We need a finger knob for the tilt lock of a boat's trolling motor. The angler presses it down to free the housing, often with wet or gloved hands.

It sits on the end of a zinc-plated steel lever, 2.5 mm thick. The last 17 mm of the lever is a tang 7.5 mm wide, with a rounded notch 1.2 mm deep in either edge, 8 mm from the tip. The press acts in the plane of the lever, across the tang, with up to 60 N. The knob must never come off or turn.

Measured from the tang's mid-plane, a fixed cover stands 15 mm away on the inboard side.

Outdoors in sun and spray; 30,000 a year.

A pressed-on knob could work loose, so I mould this one straight over the tang. The plastic fills both edge notches and locks it lengthwise, and the flat tang stops it turning.

PA6-GF30 is stiff and tough enough for a press of 60 N. The finger lands on a face 22 mm wide and 20 mm long, where the bare lever would offer a 2.5 mm edge. The inboard side ends 11 mm from the mid-plane, which leaves 4 mm to the cover. The plastic runs 3 mm past the tip of the steel.

A solid block would shrink unevenly, so both sides are cored to within 3.8 mm of the mid-plane. That leaves about 2.6 mm of plastic over each face of the steel and a rim of about the same thickness. The mould parts in the lever's plane, so the lever lies in the parting as an insert and the cores need no slides.

The model, in FreeCAD:

```python
"""Release knob."""

from math import radians, tan

import FreeCAD as App
import Part
from FreeCAD import Vector

RELEASE_T = 2.5
TANG_W, TANG_L = 7.5, 17
TANG_NECK = [(13, 0, 2), (8, 1.3, 2.5), (3.5, 0, 2), (0, 0, 1.5)]  # along, depth and radius: it keys the knob


def drafted(width, height, r, *levels):
    """A rounded rectangle raised through levels (height, inset), seen from -y."""
    x, y = width / 2 - r, height / 2 - r
    sections = []
    for level, inset in levels:
        arcs = [
            Part.makeCircle(r - inset, Vector(cx, cy, level), Vector(0, 0, 1), 90 * i, 90 * (i + 1))
            for i, (cx, cy) in enumerate([(x, y), (-x, y), (-x, -y), (x, -y)])
        ]
        edges = []
        for arc, following in zip(arcs, arcs[1:] + arcs[:1]):
            edges += [arc, Part.makeLine(arc.Vertexes[-1].Point, following.Vertexes[0].Point)]
        sections.append(Part.Wire(edges))
    solid = Part.makeLoft(sections, True, True)
    solid.Placement = App.Placement(Vector(0, 0, 10), App.Rotation(Vector(1, 0, 0), 90))
    return solid


def make_tang():
    """The end of the release lever, as it sits in the knob."""
    side = [(TANG_W / 2, -1)] + [(TANG_W / 2 - depth, TANG_L - along) for along, depth, r in TANG_NECK]
    outline = side + [(-x, z) for x, z in reversed(side)]
    points = [Vector(x, -RELEASE_T / 2, z) for x, z in outline]
    tang = Part.Face(Part.makePolygon(points + points[:1])).extrude(Vector(0, RELEASE_T, 0))
    for along, depth, r in TANG_NECK:
        corners = [
            e
            for e in tang.Edges
            if abs(e.tangentAt(e.FirstParameter).y) > 0.99 and abs(e.CenterOfMass.z - (TANG_L - along)) < 0.01
        ]
        tang = tang.makeFillet(r, corners)
    return tang


knob = drafted(12.6, 20, 3, (-11, 1.2), (-10, 0.2), (0, 0), (10, 0.2), (11, 1.2))
for way in (-1, 1):
    knob = knob.cut(drafted(7.2, 14.6, 1, (way * 11, 0), (way * 3.8, 7.2 * tan(radians(1)))))
knob = knob.cut(make_tang())

result = knob
Part.show(result)
```
